- Lifts one corner of a 60 g toy quadcopter, turning clockwise seen from above.
- Lift: 15 g at 24,000 rpm in a hover, for about 0.7 mN m. 23 g at 29,500 rpm in a climb.
- Datum: the motor's top face, on the shaft's axis; mm.
- Shaft: 1.0 in diameter, standing out 5.8. A knurl from 2.2 to 5.4 measures 1.08 over its teeth and 0.9 at their roots.
- A fixed collar round the shaft, 4.8 inside and 6.4 outside, ends at 2.3.
- The craft's body comes within 27 of the axis.
- Blades will strike walls, furniture and fingers. Owners replace them by hand.
- 200,000 a year.

Because the blades will hit things, I choose polypropylene, which bends where a stiffer plastic would chip. It is injection moulded in one piece with the hub.

The body at 27 mm limits the radius to 26 mm, leaving 1 mm. Two blades widen to 6.9 mm at a radius of 16 mm and narrow to the tip. They flatten outward, from about 22 degrees at 8 mm to 9 degrees at 23 mm. The pitch therefore stays between 20 and 25 mm a turn, and most of the blade works at a similar angle to the air. The crown thins from 1.1 mm at the root to 0.8 over the outer blade.

The hub is 4.1 mm across, so it turns inside the collar with 0.35 mm to spare. Its bore is 0.99 mm and 4.4 mm deep. The knurl's teeth bite 0.045 mm into each side and carry the torque, yet the propeller still pulls off. A cone at the mouth starts it on the shaft. The blades' lowest edge passes 1 mm above the collar.

The model, in build123d:

```python
"""Propeller CW. The shaft's axis is z, and the motor's top face, the brief's datum, lies at z = 20."""

import math
from build123d import *

WALL = 1.0
SHAFT = 1
HUB_BORE = 0.99
HUB_D, HUB_LOW, HUB_TOP, BLADE_Z = 4.1, 21.6, 27, 24.7
HUB_GATE, HUB_DIMPLE = 1.2, (1.7, 0.2)
BLADE_ROWS = [(1, 2.7, 2.2, 1.1), (4, 3.7, 2.2, 1), (8, 5.6, 2.3, 0.9), (12, 6.8, 2.1, 0.85), (16, 6.9, 1.7, 0.8), (20, 5.8, 1.1, 0.8), (23, 4.3, 0.7, 0.8), (25, 2.6, 0.35, 0.8), (26, 0.9, 0.1, 0.7)]
BLADE_EDGE, CAMBER = 0.55, 0.05
UP = (Align.CENTER, Align.CENTER, Align.MIN)
CUT = Mode.SUBTRACT


def holes(places, d, low, high):
    with Locations(*[(x, y, low) for x, y in places]):
        Cylinder(d / 2, high - low, align=UP, mode=CUT)


def polar(radius, angle):
    return radius * math.cos(math.radians(angle)), radius * math.sin(math.radians(angle))


def profile(points, plane=Plane.XZ):
    with BuildSketch(plane) as face:
        with BuildLine():
            Polyline(*points, close=True)
        make_face()
    return face.sketch


def sector(inner, outer, first, last, low, high, centre=(0, 0), mode=Mode.ADD):
    """A piece of a ring about an upright axis, from the first angle to the last."""
    plane = Plane((*centre, 0), x_dir=polar(1, first), z_dir=polar(1, first - 90))
    revolve(profile([(inner, low), (outer, low), (outer, high), (inner, high)], plane), Axis((*centre, 0), (0, 0, 1)), last - first, mode=mode)


def blade_edges(row, sense):
    """Trailing edge, crown and leading edge of the blade's mean line at one row."""
    radius, width, rise, thick = row
    return (-sense * width / 2, BLADE_Z - rise / 2), (0, BLADE_Z + CAMBER * width), (sense * width / 2, BLADE_Z + rise / 2)


sense = -1

with BuildPart() as blade:
    for row in BLADE_ROWS:
        mean, thick = blade_edges(row, sense), (BLADE_EDGE, row[3], BLADE_EDGE)
        with BuildSketch(Plane.YZ.offset(row[0])):
            with BuildLine():
                upper, lower = (ThreePointArc(*[(y, z + side * t / 2) for (y, z), t in zip(mean, thick)]) for side in (1, -1))
                Line(upper @ 0, lower @ 0)
                Line(upper @ 1, lower @ 1)
            make_face()
    loft()
with BuildPart() as prop:
    with Locations((0, 0, HUB_LOW)):
        Cylinder(HUB_D / 2, HUB_TOP - HUB_LOW, align=UP)
    fillet(prop.edges().sort_by(Axis.Z)[-1], 0.7)
    with PolarLocations(0, 2):
        add(blade.part)
    sector(HUB_GATE / 2, HUB_DIMPLE[0] / 2, 0, 360, HUB_TOP - HUB_DIMPLE[1], HUB_TOP, mode=CUT)
    holes([(0, 0)], HUB_BORE, HUB_LOW, HUB_TOP - WALL)  # press fit on the motor's knurled 1 mm shaft
    with Locations((0, 0, HUB_LOW)):
        Cone(SHAFT / 2 + 0.3, SHAFT / 2 - 0.1, 0.4, align=UP, mode=CUT)

result = prop.part
```
